A printer's cradle tilts on this hub, which alone carries it. z = 0 is the cradle's seat, z points forward; angles are seen from the front, anticlockwise from the right.

- Cradle: 5 mm ring, 40 mm pilot bore; on radius 26.5, M3 screws at 90°, 245° and 295°, and a 3 mm dowel at 330°.
- Belt pulley: seats at z = -6, bore 40.3; M3 screws from the rear at 30°, 150° and 270° on the same radius.
- Bearings 6804 (20 mm bore) at z = -16 to -23 and -33.3 to -40.3, then a 3 mm washer and an M20 x 1 lock nut 6 mm thick.
- Cables pass through in a slit bush, 11.7 mm over its barrel, that hooks on a ledge 48.5 mm ahead of the hub's rear end.
- Front cap: M3 at 165°, peg at 345°, radius 14.5.
- Loads: 200 N across the axis, up to 170 mm in front of the seat; torque 2.2 N·m.
- 100 a year.

Everything here is concentric, so the hub is turned from 6061-T6 bar and its holes are then milled.

The shaft is the critical section: 20 mm outside with a 12 mm bore for the cables. At the front bearing's shoulder the moment is 200 x 186 = 37 N·m. With a section modulus of 684 mm³ that gives 54 MPa, far below the alloy's yield.

A flange 62 mm across and 6 thick takes the screws of cradle and pulley from opposite sides on one circle. A spigot of 39.96 mm centres the cradle in front. The one behind centres the pulley and is larger, 40.2 mm: at 39.96 mm the pulley's 40.3 mm bore would have 0.34 mm of play, and the pulley could sit 0.17 mm off centre. At 40.2 mm the play is 0.1 mm, and the pulley sits within 0.05 mm of the axis. A 23.8 mm shoulder meets only the bearing's inner ring. The journal is 19.99 mm, so the bearings slide on, and its end is threaded for the lock nut.

The bore opens forward in a cone to 22 mm, so that cables bend gently, and the step at its foot is the ledge for the bush.

The part in CadQuery (millimetres):

```python
"""Tilt hub."""

import math
import cadquery as cq

PITCH = {2.5: 0.45, 3: 0.5, 4: 0.7, 5: 0.8}  # metric coarse threads
CLEAR = {2.2: 2.6, 2.9: 3.4, 3: 3.4, 4: 4.5, 5: 5.5}  # clearance holes
DOWEL_D = 3
BEARING_BORE, BEARING_INNER_RING = 20, 23.8  # the ring's shoulder
RING_FRONT = 47
HUB_FACE = 52
HUB_PILOT = 40
HUB_D = 62
HUB_T = 6
HUB_BORE = 12
HUB_CIRCLE = 26.5
HOUSING_FRONT = 66
HOUSING_LIP = 2
HUB_END = 103
CAP_CIRCLE = 14.5


def circle(radius, angles):
    return [(radius * math.cos(math.radians(a)), radius * math.sin(math.radians(a))) for a in angles]


def turned(profile):
    """Revolves (radius, z) points about z."""
    return cq.Workplane("XZ").polyline(profile).close().revolve(360, (0, 0, 0), (0, 1, 0))


LEAD_IN, OVER_MOUTH = 0.3, 3


HUB_SCREWS, FLAG_SCREWS, PULLEY_SCREWS, HUB_DOWEL = (circle(HUB_CIRCLE, angles) for angles in ((90, 245, 295), (30, 150), (270,), (330,)))
CAP_SCREWS = circle(CAP_CIRCLE, (165,))
CAP_PEGS = circle(CAP_CIRCLE, (345,))
SHAFT_FIT, PILOT_FIT, EDGE = 0.01, 0.04, 0.4  # off a bearing journal and off a pilot, on the diameter; lead-in chamfers
HUB_NOSE, HUB_SPIGOT, HUB_MOUTH = HUB_FACE - RING_FRONT + 0.5, 5, 22
SPIGOT_D = 40.2  # the rear spigot centres the pulley, whose bore is 40.3
HUB_SHOULDER = HUB_FACE - HOUSING_FRONT - HOUSING_LIP


def hub_profile():
    """The nose, the flange and shaft, and the bore, each from the front. z points to the front, and the cradle lies on z = 0."""
    pilot, flange, shaft, end = (HUB_PILOT - PILOT_FIT) / 2, HUB_D / 2, (BEARING_BORE - SHAFT_FIT) / 2, HUB_FACE - HUB_END
    shoulder, spigot, rear = BEARING_INNER_RING / 2, -HUB_T - HUB_SPIGOT, SPIGOT_D / 2
    return ([(pilot - EDGE, HUB_NOSE), (pilot, HUB_NOSE - EDGE), (pilot, 0), (flange - EDGE, 0), (flange, -EDGE)],
            [(flange, EDGE - HUB_T), (flange - EDGE, -HUB_T), (rear, -HUB_T), (rear, spigot + EDGE), (rear - EDGE, spigot), (shoulder, spigot), (shoulder, HUB_SHOULDER), (shaft, HUB_SHOULDER),
             (shaft, end + 0.8), (shaft - 0.8, end)],
            [(HUB_MOUTH / 2, HUB_NOSE), (HUB_BORE / 2 + 1, HUB_NOSE - 8), (HUB_BORE / 2, HUB_NOSE - 8), (HUB_BORE / 2, end)])


nose, shaft, bore = hub_profile()
hub = turned(nose + shaft + bore[::-1])

# cradle screws and pulley screws, tapped through the flange
hub = hub.cut(
    cq.Workplane("XY")
    .pushPoints(HUB_SCREWS + FLAG_SCREWS + PULLEY_SCREWS)
    .circle(3 / 2)
    .extrude(-(HUB_T + 1))
)

# dowel, reamed through the flange with a lead-in
r = (DOWEL_D - 0.02) / 2
dowel = turned([(0, OVER_MOUTH), (r + LEAD_IN, OVER_MOUTH), (r + LEAD_IN, 0), (r, -LEAD_IN), (r, -HUB_T - 1), (0, -HUB_T - 1)])
for x, y in HUB_DOWEL:
    hub = hub.cut(dowel.translate((x, y, 0)))

# cap screw: the thread, then the core drilled three pitches deeper
r, depth = 3 / 2, 6
core, floor = r - PITCH[3] / 2, depth + 3 * PITCH[3]
cap_screw = turned([(0, OVER_MOUTH), (r, OVER_MOUTH), (r, -depth), (core, -depth), (core, -floor), (0, -floor - 0.6 * core)])
for x, y in CAP_SCREWS:
    hub = hub.cut(cap_screw.translate((x, y, HUB_NOSE)))

# cap's peg
r, depth = CLEAR[3] / 2, 4
cap_peg = turned([(0, OVER_MOUTH), (r, OVER_MOUTH), (r, -depth), (0, -depth - 0.6 * r)])
for x, y in CAP_PEGS:
    hub = hub.cut(cap_peg.translate((x, y, HUB_NOSE)))

result = hub
```
